This upright wall closes the front of a driverless forklift's body and joins its floor (top at z 95), drive bay walls (x ±350 to ±370), leg plates (x ±630 to ±650, top at z 358) and side skins (inner faces at x ±940, top at z 510), with x in mm from the centreline and z from the ground. Its front face holds two 50 mm hydraulic cylinders at x ±480, z 300, each in two blocks with M10 screws 43 to either side and 26 above and below; each cylinder pushes or pulls with up to 13 kN, its barrel runs back through the wall, and a 20 mm port boss standing 48 above its axis must pass at assembly. Carriage arms pass at x ±542 to ±630 below z 290, two M8 buffers sit at x ±200, z 175, and a 12 mm home switch at x 250, z 215; a draw-wire sensor sits at x −388, z 420 on two M5 screws, 36 above and below, and its lead passes back through a grommet in a 14 mm hole at x −378, z 485; 150 are needed a year.

The plate has to join the body and anchor the cylinders, so I make it of 20 mm S355, which welds well and is thick enough to tap. Each cylinder's 13 kN is shared by four M10 screws, 3.3 kN each, in threads two diameters long. No nuts are needed behind.

The outline is plasma-cut and steps with its neighbours. Above z 358 it is 1,880 wide and stands on the leg plates. Below z 290 it narrows to 1,084, which leaves the way free for the carriage arms.

Each barrel gets an upright slot 58 wide and 84 high, centred 12 above the cylinder's axis. That leaves 4 mm beside the barrel and lets the port boss through. Between slot and arm opening 33 mm of plate remain. Smaller holes take the buffers and the switch, and three more serve a sensor. Cut edges are broken by 0.3 mm before welding.

CAD program (FreeCAD, mm):

```python
"""Bulkhead."""

from math import pi

import FreeCAD as App
import Part
from FreeCAD import Vector

Y = Vector(0, 1, 0)
SIDES = (-1, 1)
edge_break, hand_hole = 0.3, 100  # on cut edges that a hand meets, and round holes from this size on
half_width = 950
clearance = 70
side_z = 510
skirt_t = 10
inside_x = half_width - skirt_t
floor_t = 25
plate_t = 12
wall_t = 20
floor_z = clearance + floor_t
leg_x = 630
leg_z = 370
shelf_z = leg_z - plate_t
buffer_x = 200
buffer_z = 175
home_switch_at = (250, 215)
arm_way = (542, 290)
reach_ram_x = 480
reach_ram_z = 300
trunnion_half = 32
trunnion_block = (20, 40, 76)
trunnion_screws = (-26, 26)
trunnion_x = trunnion_half + 1 + trunnion_block[0] / 2
wire_screws = (-36, 36)
reach_wire_x = -388
reach_wire_z = 420
reach_lead_at = (-378, 485)
lead_hole = 12


def both(half):
    """An outline that is symmetric about x = 0, from its right half."""
    return [*half, *((-x, z) for x, z in reversed(half))]


def hole(piece, d, points, way, depth):
    return piece.cut([Part.makeCylinder(d / 2, depth, Vector(*p), way) for p in points])


def slot(x, z, length, width):
    """An upright slot's face in the XZ plane, centred on x, z."""
    r = width / 2
    h = length / 2 - r
    return Part.Face(Part.Wire([
        Part.LineSegment(Vector(x + r, 0, z - h), Vector(x + r, 0, z + h)).toShape(),
        Part.Arc(Vector(x + r, 0, z + h), Vector(x, 0, z + h + r), Vector(x - r, 0, z + h)).toShape(),
        Part.LineSegment(Vector(x - r, 0, z + h), Vector(x - r, 0, z - h)).toShape(),
        Part.Arc(Vector(x - r, 0, z - h), Vector(x, 0, z - h - r), Vector(x + r, 0, z - h)).toShape(),
    ]))


def break_edges(piece, t):
    """Breaks the cut edges on both sides of a sheet or plate, t thick. They are dressed with a hand grinder, before welding and coating."""
    edges = [e for e in piece.Edges if abs(e.Length - t) > 0.01 and not (len(e.Vertexes) == 1 and e.Length < pi * hand_hole)]
    return piece.makeChamfer(edge_break, edges)


dressed = True

outline = both([(arm_way[0], floor_z), arm_way, (leg_x, arm_way[1]), (leg_x, shelf_z), (inside_x, shelf_z), (inside_x, side_z)])
points = [Vector(x, 0, z) for x, z in outline]
wall = Part.Face(Part.makePolygon(points + points[:1])).extrude(-Y * wall_t)
for s in SIDES:
    wall = wall.cut(slot(s * reach_ram_x, reach_ram_z + 12, 84, 58).extrude(-Y * wall_t))  # barrel, port boss and hose pass here
wall = hole(wall, lead_hole + 2, [(reach_lead_at[0], 0, reach_lead_at[1])], -Y, wall_t)
wall = hole(wall, 10, [(s * reach_ram_x + k * trunnion_x, 0, reach_ram_z + z) for s in SIDES for k in SIDES for z in trunnion_screws], -Y, wall_t)
wall = hole(wall, 8, [(s * buffer_x, 0, buffer_z) for s in SIDES], -Y, wall_t)
wall = hole(wall, 12, [(home_switch_at[0], 0, home_switch_at[1])], -Y, wall_t)
wall = hole(wall, 5, [(reach_wire_x, 0, reach_wire_z + z) for z in wire_screws], -Y, wall_t)
if dressed:
    wall = break_edges(wall, wall_t)

result = wall
Part.show(result)
```
